Once a gantry's columns are anchored, its beam still has to be nudged forward into line with a lathe. Each column carries a horizontal steel head plate, 20 mm thick, and the beam's 20 mm pad lies on top of it. We need the piece that holds an M16 x 100 jacking screw behind that pad. The pad's rear edge is 70 mm in front of the head plate's rear edge, and the screw must press on the middle of the pad's thickness, 30 mm above the head plate's underside. The pad moves 4 mm either way. Allow 1.5 kN on one screw, indoors in coolant mist; 120 are needed a year.

The lug only has to hold a thread at the right height, so it is a flat S235 plate, laser-cut and welded upright against the head plate's rear edge with both undersides flush. That puts the M16 thread 30 mm up, level with the middle of the pad.

I make it 20 mm thick, from the same plate as the head. This gives 1.25 diameters of thread, and the 100 mm screw still has 6 mm under its head when the pad is fully forward. At 60 x 60 mm, 22 mm of steel remain beside and above the thread.

Strength is no issue. The load acts 10 mm above the head plate's top, so 1.5 kN gives 15 N m on a 60 x 20 section, about 4 MPa. The screw passes only 2 mm above the head plate, so the 5 mm fillet along the plate's top must leave the middle 20 mm of the lug bare. Tipping about the lug's lower edge puts 2.25 kN on the two 20 mm lengths that remain, about 16 MPa. The thread is tapped after welding, so heat and spatter cannot spoil it. The corners have a 6 mm radius.

The model, in OpenSCAD:

```openscad
// Push lug, drawn lying on its rear face: once welded on, y points up from the head plate's underside and z toward the pad.

$fn = 96;

PAD_T = 20;
PUSH_LUG_W = 60;
PUSH_LUG_H = 60;
CORNER_R = 6;
TAP_M = 16;
eps = 0.01;

// Holes along z, down from a face that looks up.
module tap_through(point, m, depth) {
    translate(point - [0, 0, depth + eps])
        cylinder(d = m, h = depth + 2 * eps);
}

difference() {
    linear_extrude(PAD_T)
        translate([-PUSH_LUG_W / 2, 0])
            offset(r = CORNER_R) offset(delta = -CORNER_R)
                square([PUSH_LUG_W, PUSH_LUG_H]);
    tap_through([0, 1.5 * PAD_T, PAD_T], TAP_M, PAD_T);
}
```
